- One of a pair of arms that raise a cup of weights in a hardness tester. A bridge joins the pair, and a cam lifts the bridge.
- Datum: the arm's pivot. Distances count forward, toward the cup.
- Pivot pin 6 mm, standing 6.5 mm out of a fixed cheek.
- The cup's pin, 4 mm, lies across the arm at 108 mm and rests on it from above. Its centre moves 7 mm above and below the pivot's height, and should stay on a line through the pivot.
- The bridge lies on the arm, 5 mm above that line, with two M3 screws at 38.5 and 49.5 mm.
- Room: a knob's hub starts 7.5 mm from the cheek. An 8 mm shaft crosses below, at 44 mm, its axis 15.5 mm under the pivot.
- Load: half of 1.5 kg, 7.4 N at the cup's pin; the bridge pushes up with 18 N.
- Moved by hand. The same piece serves both sides: 800 a year.

The arm is flat and loaded in its own plane, so it is laser cut from 6 mm mild steel, with a reamed eye and zinc plating. Six millimetres fit the 7.5 mm beside the cheek and leave 1.5 mm of metal on each side of an M3 thread.

The bar is 10 mm high and centred on the pivot, which puts its top at the bridge's 5 mm. Toward the cup it steps down into a finger, 6 mm high, whose top lies 2 mm below the pivot's line. A 4 mm pin resting there has its centre on that line at every angle. A straight bar would have its top 5 mm above the line, where the pin has to be.

Stiffness matters more than strength, as a bent arm would lower the cup. Held at the pivot and the bridge, it gives about 7.4 x 64² x 108/(3 x 210,000 x 500) = 0.01 mm at the pin, against steps of 2 mm. The eye is 6.1 mm for free swing, and the finger runs 6 mm past the pin.

The part in FreeCAD (millimetres):

```python
"""Lift arm. Its origin is the pivot; its finger lies under the cup's upper pin."""

import FreeCAD as App
import Part
from FreeCAD import Vector

RIGHT = Vector(1, 0, 0)
DOWN = Vector(0, 0, -1)
CUP_PIN = 4
KNOB_Y = 64
ARM_Y = 108
ARM_T = 6
ARM_H = 10
ARM_EYE = 6.1
ARM_TAIL, FINGER_TIP, FINGER_H, FINGER_BEND = 7, 6, 6, (14, 22)  # past the pivot; past the cup's pin; from that pin to the bend's ends
BRIDGE_Y = KNOB_Y - ARM_Y
BRIDGE_SCREWS = [BRIDGE_Y + y for y in (-5.5, 5.5)]


def across(profile, x0, x1):
    """A profile of (y, z, radius) corners, extruded from x0 to x1 and rounded."""
    points = [Vector(x0, y, z) for y, z, _ in profile]
    solid = Part.Face(Part.makePolygon(points + points[:1])).extrude(RIGHT * (x1 - x0))
    for radius in sorted({r for _, _, r in profile}, reverse=True):
        corners = [Vector((x0 + x1) / 2, y, z) for y, z, r in profile if r == radius]
        edges = [e for e in solid.Edges if any(e.CenterOfMass.distanceToPoint(c) < 1e-3 for c in corners)]
        solid = solid.makeFillet(radius, edges)
    return solid


half, top, tip, (start, end) = ARM_H / 2, -CUP_PIN / 2, -FINGER_TIP - ARM_Y, (y - ARM_Y for y in FINGER_BEND)
under, lag = top - FINGER_H, (end - start) / 2
arm = across([(ARM_TAIL, -half, 3), (ARM_TAIL, half, 3), (end, half, 3), (start, top, 3), (tip, top, 1), (tip, under, 1), (start + lag, under, 3), (end + lag, -half, 3)], -ARM_T / 2, ARM_T / 2)
holes = [Part.makeCylinder(ARM_EYE / 2, ARM_T, Vector(-ARM_T / 2, 0, 0), RIGHT)]
holes += [Part.makeCylinder(3 / 2, ARM_H, Vector(0, y, half), DOWN) for y in BRIDGE_SCREWS]

result = arm.cut(holes)
Part.show(result)
```
